The compressor of our chiller rocks on rubber mounts, by about 1 mm. It draws cold R134a vapour through this pipe from an accumulator that is fixed. Design pressure: 25 bar.

All positions are in mm from the mouth of the compressor's suction stub (x right, y back, z up). The stub faces up, bore 8.04. The accumulator's mouth is at (8, 68, -110), faces down and has the same bore. Insert 7 mm at both, for brazing.

Leave room for 6 mm of foam round the pipe. Its surroundings:
- compressor: 171 × 147 in plan, centred on (-95, 0), domed top at z 35; foot bolts up to z -136
- terminal cover: x -24 to 22, y -37 to 18, z -110 to -55
- base at z -162, shelf at z 63
- air louvres at y -110, cabinet's side at x 43
- right front rail: x -8 to 40, y -124 to -89, from the base up past the shelf

Please plan for 1,500 a year.

The two mouths are only 130 mm apart, and a direct pipe would be too stiff for a compressor that rocks. So I lead it round the compressor: down from the accumulator, forward past the terminal cover, across the front, up, and back over the domed shoulder into the stub. This gives 584 mm of tube, with long legs in all three directions that can flex.

The low leg passes under the terminal cover, with 13 mm left once the foam is on. It then slants across behind the right front rail, with 6 mm left. The front leg stands 11.5 mm before the compressor, or 5.5 mm with its foam, and clear of the louvres.

Copper tube of 7.94 × 0.75 mm fits both mouths, bends cold and brazes well. Pressure loads its wall with 2.5 × 6.44 / 1.5 = 11 MPa, so most of its strength is left for the shaking. The five bends are made on a CNC bender at 16 mm, two diameters, and both ends stay straight for their sockets.

The model, in CadQuery:

```python
"""Suction line, placed in the cabinet: the mouth of the compressor's suction stub is at (95, 135, 205), not at the origin."""

from math import tan
import cadquery as cq

Z = cq.Vector(0, 0, 1)
PASS = 7.938
WALL = 0.75
SPIGOT = 7
SUCTION = cq.Vector(95, 135, 205)
SUCTION_LOOP = (10, 46)
SUCTION_LOOP_Z = 250
LOOP_FLOOR = 72
ACCUMULATOR_AT = (103, 203)
ACCUMULATOR_Z = (95, 262)
SUCTION_R = 16
SUCTION_RUN = [(*ACCUMULATOR_AT, ACCUMULATOR_Z[0] + SPIGOT), (*ACCUMULATOR_AT, LOOP_FLOOR), (ACCUMULATOR_AT[0], SUCTION_LOOP[1] + 20, LOOP_FLOOR),
               (*SUCTION_LOOP, LOOP_FLOOR), (*SUCTION_LOOP, SUCTION_LOOP_Z), (SUCTION.x, SUCTION.y, SUCTION_LOOP_Z), SUCTION - Z * SPIGOT]
d = PASS
wall = WALL
radius = SUCTION_R

run = [cq.Vector(p) for p in SUCTION_RUN]
edges = []
end = run[0]
for before, corner, after in zip(run, run[1:], run[2:]):
    into, out = (corner - before).normalized(), (after - corner).normalized()
    setback = radius * tan(into.getAngle(out) / 2)
    start = corner - into * setback
    edges.append(cq.Edge.makeLine(end, start))
    end = corner + out * setback
    edges.append(cq.Edge.makeTangentArc(start, into, end))
edges.append(cq.Edge.makeLine(end, run[-1]))
path = cq.Wire.assembleEdges(edges)

result = (
    cq.Workplane(cq.Plane(origin=run[0], normal=run[1] - run[0]))
    .circle(d / 2)
    .circle(d / 2 - wall)
    .sweep(path)
)
```
